Between the two drawers of a hospital robot's cabinet lies a divider that keeps the side walls parallel and stops a hand in the open lower drawer from reaching the upper one. Its neighbours, in mm from the robot's middle and the ground, are the walls' inner faces, 223.5 to each side, with 4.2 rivet holes at 180 and 10 ahead and 160 behind, and the bulkhead's face, 185 behind, with holes at 100 and 20 left and 110 right, all at height 577. The drawers leave it the heights 566 to 601 and 230 ahead; an 8 mm upright rod, 6 from the left wall and 148 ahead, slides through, and is lowered in with a 12 mm cross-pin pointing fore and aft. The rod's upper guide, a block 12 wide and 40 long on the left wall, is fitted after it and begins at height 591. It carries no drawer, only pushes of 50 N on the walls; 300 a year.

No load rests on it, so I choose 1.52 mm aluminium, laser-cut and bent: a shallow tray turned upside down.

All four edges are bent down 22 mm. Three of these flanges give the rivets something to hold at height 577; the front one stiffens the free edge. The top lies at 590 and the flanges end at 568, between the two drawers and 1 below the rod's guide. The flanges stop short of the corners, so that they can be bent without meeting and need no welding.

The front edge is 208 ahead, which covers the opening almost up to the drawers' fronts. At the left edge a notch, 12 deep and 18 long, lets the rod slide without touching. The length comes from assembly: the 12 mm pin has to pass with the rod. Rivets suit a joint that is never opened again, and they tie wall, shelf and bulkhead into a box.

The part in CadQuery (millimetres):

```python
"""Shelf."""

import cadquery as cq

WIDTH = 480
SKIN = 3
THIN = 1.52
BEND_R = 1.6
RIVET_HOLE = 4.2


def grid(xs, ys):
    return [(x, y) for x in xs for y in ys]


BOSS_HEIGHT = 12
WALL_X = WIDTH / 2 - SKIN - BOSS_HEIGHT
WALL_INNER = WALL_X - THIN
BULKHEAD_Y = 185
SHELF_Z, SHELF_FRONT, SHELF_FLANGE = 590, -208, 22
SHELF_RIVET_Z, SHELF_RIVET_YS, SHELF_RIVET_XS = 577, (-180, -10, 160), (-100, -20, 110)
ROD_Y = -148
GUIDE = (12, 40, 14)
SHELF_NOTCH = 18


def folded(width, length, height, t):
    """Sheet of thickness t along Y, with a flange bent down at each side."""
    outer = (
        cq.Workplane("XY")
        .box(width, length, height, centered=(True, True, False))
        .edges("|Y and >Z")
        .fillet(BEND_R + t)
    )
    inner = (
        cq.Workplane("XY")
        .box(width - 2 * t, length, height - t, centered=(True, True, False))
        .edges("|Y and >Z")
        .fillet(BEND_R)
    )
    return outer.cut(inner)


low = SHELF_Z - SHELF_FLANGE
rear = BULKHEAD_Y - THIN / 2
depth = BULKHEAD_Y - SHELF_FRONT
middle = (BULKHEAD_Y + SHELF_FRONT) / 2

sides = folded(2 * WALL_INNER, depth - 10, SHELF_FLANGE, THIN)
ends = folded(depth, 2 * (WALL_INNER - 5), SHELF_FLANGE, THIN).rotate((0, 0, 0), (0, 0, 1), 90)

# for the interlock's rod
notch = (
    cq.Workplane("XY", origin=(-WALL_INNER, ROD_Y, low))
    .box(2 * GUIDE[0], SHELF_NOTCH, SHELF_FLANGE, centered=(True, True, False))
    .edges("|Z")
    .fillet(2)
)
side_rivets = (
    cq.Workplane("YZ")
    .pushPoints(grid(SHELF_RIVET_YS, [SHELF_RIVET_Z]))
    .circle(RIVET_HOLE / 2)
    .extrude(WIDTH / 2, both=True)
)
rear_rivets = (
    cq.Workplane("XZ", origin=(0, rear, 0))
    .pushPoints(grid(SHELF_RIVET_XS, [SHELF_RIVET_Z]))
    .circle(RIVET_HOLE / 2)
    .extrude(THIN, both=True)
)

result = (
    sides.union(ends)
    .translate((0, middle, low))
    .cut(notch)
    .cut(side_rivets)
    .cut(rear_rivets)
)
```
